While a busway switch is ON, its cover must stay shut. A steel finger on the switch's driver does this by engaging a part fixed inside the cover, which is to be designed.

Positions in mm: back from the closed cover's inner face, up from the switch axle's level, sideways from the cover's rivet line toward the near wall.
- The cover has two 3.3 holes, 11 and 23 below axle level.
- The finger is 6 thick, from 3 to 9 sideways. It crosses axle level between 34.1 and 41.1 back. At OFF its tip waits 2 below that level; toward ON it rises through.
- The driver's disc reaches forward to 49.1 back. A fixed guide begins 3 above axle level.
- At OFF the cover swings open freely, parallel to the axle's level.
- At ON the finger holds it against 150 N, from a hookstick pulling the cover.
- 1,000 a year, for dry indoor use.

A finger rising past the axle's level has to trap this part, and at OFF the part must swing out with the cover. An L-shaped bracket does both: a foot riveted to the cover and an arm lying flat in the plane of the swing. It is laser-cut from 2 mm S355, bent once and zinc plated.

- The arm is 20 mm wide and 48 mm long, ending 1.1 mm short of the driver's disc.
- An opening 9 mm long and 8.5 mm deep in its near edge takes the finger with about 1 mm at each end. The 6 mm of steel beyond it hooks behind the finger.
- The arm's underside is 1 mm below axle level, so it clears the waiting finger by 1 mm and the guide above by 2 mm.
- The 150 N pull bends the foot at the nearer rivet hole: 150 x 11 / (16.7 x 2² / 6) = 148 MPa. S355 yields at 355 MPa.

The part in build123d (millimetres):

```python
"""Catch."""

from build123d import *

PLATE = 2
RIVET_HOLE = 3.3
AXLE_X = 80
LOBE_R = 46
FINGER_R = 39
CATCH = (48, 20, -30)
CATCH_RIVETS = (-11, -23)


def bent(plane, path, t, width, radii=None):
    """A strip along its middle line, centred on the plane. The inside radius is one thickness unless given."""
    with BuildPart() as strip:
        with BuildSketch(plane):
            with BuildLine():
                FilletPolyline(path, radius=[r + t / 2 for r in radii or [t] * (len(path) - 2)])
            trace(line_width=t)
        extrude(amount=width / 2, both=True)
    return strip.part


def holes(plane, d, points, reach=4):
    """Pierces the piece being built, within reach of the plane."""
    with Locations(plane), Locations(*points):
        Cylinder(d / 2, 2 * reach, mode=Mode.SUBTRACT)


with BuildPart() as part:
    add(bent(Plane.XZ, [(PLATE / 2, CATCH[2]), (PLATE / 2, 0), (CATCH[0], 0)], PLATE, CATCH[1]))
    with BuildSketch(), Locations((AXLE_X - (FINGER_R + LOBE_R) / 2, -CATCH[1] / 2)):
        RectangleRounded(LOBE_R - FINGER_R + 2, CATCH[1] - 3, 1)
    extrude(amount=PLATE, both=True, mode=Mode.SUBTRACT)
    holes(Plane.YZ, RIVET_HOLE, [(0, z) for z in CATCH_RIVETS])

result = part.part
```
